- Two a year, one for each drive gearmotor of a small combat robot.
- It keeps the gearmotor from sliding or turning in a printed cradle and the bracket clamped over it. Both can be slotted to suit.
- Datum, mm: gearbox face and shaft axis; u sideways, v up.
- Gearbox: Ø24, with four M2 threads, 5.5 deep, on an 18 circle; shaft Ø6.
- A wheel hub of Ø22 turns 5 mm in front of the gearbox face.
- The bracket is 38 wide. Its top slopes in from (±19, 5.5) through (±13, 14.5) to (±9, 17.5).
- Torque: 1.7 N m at the peak. Knocks on the wheel push along the shaft.
- Dusty arena; the shop has no carbon-fibre sheet.

Only 5 mm lies between gearbox and turning hub. A 2 mm plate and the 2 mm heads of M2 cap screws leave 1 mm free, so the plate can hardly be thicker with those screws.

It is thick enough. At 1.7 N m each of the four screws carries 1.7 / 0.009 / 4 = 47 N, and presses on its hole with 47 / (2 × 2) = 12 MPa. Phenolic laminate stands that, and routes cleanly from sheet.

The plate is 32 mm wide, so it stands 4 mm out on each side of the gearbox. Those edges sit in the slots: their flats stop it turning, and the slot's walls stop it sliding. Square upper corners would break out through the bracket's slopes, so they are cut off from (±16, 1) to (±7, 14). An 8 mm hole clears the shaft.

The model, in build123d:

```python
"""Motor plate."""

from math import cos, radians, sin
from build123d import *

ADD, CUT = Mode.ADD, Mode.SUBTRACT


def polar(centre, length, angle):
    return centre[0] + length * cos(radians(angle)), centre[1] + length * sin(radians(angle))


M2_CLEAR = 2.4
MOTOR_PCR = 9
MOTOR_HOLES = [polar((0, 0), MOTOR_PCR, a) for a in range(45, 360, 90)]
MOTOR_PLATE_T = 2
MOTOR_PLATE_HALF = 16


def rounded(points):
    with BuildSketch() as sketch:
        with BuildLine():
            Polyline(*[p[:2] for p in points], close=True)
        make_face()
        for u, v, r in (p for p in points if len(p) == 3):
            fillet(sketch.vertices().sort_by_distance((u, v, 0))[0], r)
    return sketch.sketch


def discs(centres, d):
    with BuildSketch() as sketch:
        with Locations(*centres):
            Circle(d / 2)
    return sketch.sketch


def prism(plane, sketch, a, b, mode=ADD):
    extrude(plane.offset(min(a, b)) * sketch, abs(b - a), dir=plane.z_dir, mode=mode)


def upward(sketch, z0, z1, mode=ADD):
    prism(Plane.XY, sketch, z0, z1, mode)


def motor_plate_outline(gap=0):
    half, low, high = MOTOR_PLATE_HALF + gap, -12 - gap, 14 + gap
    return rounded([(-half, low), (half, low), (half, 1 + gap), (7 + gap, high), (-7 - gap, high), (-half, 1 + gap)])


with BuildPart() as plate:
    upward(motor_plate_outline(), 0, MOTOR_PLATE_T)
    upward(discs([(0, 0)], 8), 0, MOTOR_PLATE_T, CUT)
    upward(discs(MOTOR_HOLES, M2_CLEAR), 0, MOTOR_PLATE_T, CUT)

result = plate.part
```
